A check valve's disc turns with this shaft, which carries a spring lever outside the body. Distances x run along its axis from the valve's centre plane, in mm; 600 a year.

- Blind end: bushing bored 12, x −44 to −24; the body's bore ends at −44
- Disc hub: x −13 to 13, bored 18, with a flat 6.1 from the axis; opposite the flat the hole reaches 9.45, so that the disc floats and back pressure never loads the shaft; spacers bored 18.2, 4.1 thick, lie loose between the hub and the body's walls at x −17.5 and 17.5
- Outer bushing: bored 14, x 17.5 to 52; it can take end thrust, and follows the shaft into the body's 18 mm bore
- Packing washer, bored 14, x 52 to 53.5; packing, 14 inside, to x 62.5; gland bored 14.4, to x 90
- Lever: bored 14, x 141 to 171; 4 mm cross bolt at x 152, parallel to the hub's flat
- A fixed M5 screw in the hub, at x −7, 20° off the flat's normal, ends 3 from the axis. It must catch the shaft only if the gland is lost
- Spring: 144 N sideways at x 159, 6.6 N m
- Corrosive water, 19 bar, 30 on test
- Goes in from the lever side

Everything slides in from one side, so the steps fall toward the blind end: 17.8 mm in the hub, then a 6 mm long taper that gathers hub and spacers, then an 11.9 mm journal. Toward the lever it is 13.9 mm, which leaves 0.1 mm in the bushing.

Pressure pushes the shaft outward with 288 N at 19 bar. The shoulder of the thick middle takes this on the outer bushing, 0.2 mm away as drawn. Inward the shaft can slide 0.6 mm, until the flat's end presses hub and spacer against the body: 0.8 mm of end play in all.

The spring bends the shaft most at the bushing's outer end: 144 N × 107 mm gives 58 MPa, modest for 316 bar.

A flat 6 mm from the axis drives the hub. The slot across it is 7 mm wide, so the M5 screw stands 1 mm clear on each side until it is needed. The shaft is turned, milled and ground on the long journal. The 4.1 mm cross hole is drilled in a jig that locates on the flat, so that lever and disc agree.

The part in CadQuery (millimetres):

```python
"""Shaft."""

import cadquery as cq

EDGE = 1
POCKET_HALF = 17.5
SHAFT_D = 14
PLAY = 0.1
END_FLOAT = 0.2
DRIVE_D, DRIVE_PLAY, TAPER = 18, 0.2, 6  # the shaft's thick middle can't pass the packing washer or the gland; its taper gathers hub and spacers as it goes in
FLAT, FLAT_END = 6, 13.2  # the drive flat faces the outlet: its distance from the axis, and its end
JOURNAL_D, JOURNAL_END, SHAFT_END = 12, -43, 168
RETAINER_X = -7
SLOT_WIDTH, SLOT_FLOOR, SLOT_ROUND = 7, 1.5, 1  # the retaining screw's tip stands clear in a slot across the flat, so that the disc still floats; the floor is measured from the axis
LEVER_X = 141
CROSS_AT = 11
CROSS_HOLE = 4.1
DRIVE_HALF = POCKET_HALF - END_FLOAT
CROSS_X = LEVER_X + CROSS_AT

journal, middle, outer = (JOURNAL_D - PLAY) / 2, (DRIVE_D - DRIVE_PLAY) / 2, (SHAFT_D - PLAY) / 2
shaft = (
    cq.Workplane("XY")
    .polyline([
        (JOURNAL_END, 0), (SHAFT_END, 0),
        (SHAFT_END, outer - EDGE), (SHAFT_END - EDGE, outer),
        (DRIVE_HALF, outer), (DRIVE_HALF, middle),
        (-DRIVE_HALF, middle), (-DRIVE_HALF - TAPER, journal),
        (JOURNAL_END + EDGE, journal), (JOURNAL_END, journal - EDGE),
    ])
    .close()
    .revolve(360, (0, 0, 0), (1, 0, 0))
)

flat = (
    cq.Workplane("XY")
    .box(FLAT_END - JOURNAL_END, DRIVE_D, DRIVE_D, centered=(False, False, True))
    .translate((JOURNAL_END, -FLAT - DRIVE_D, 0))
)

# slot for the retaining screw
slot = (
    cq.Workplane("XY")
    .box(SLOT_WIDTH, DRIVE_D, 2 * DRIVE_D)
    .edges("|Z")
    .fillet(SLOT_ROUND)
    .translate((RETAINER_X, -SLOT_FLOOR - DRIVE_D / 2, 0))
)

cross_hole = (
    cq.Workplane("XY", origin=(CROSS_X, 0, 0))
    .circle(CROSS_HOLE / 2)
    .extrude(DRIVE_D, both=True)
)

result = shaft.cut(flat).cut(slot).cut(cross_hole)
```
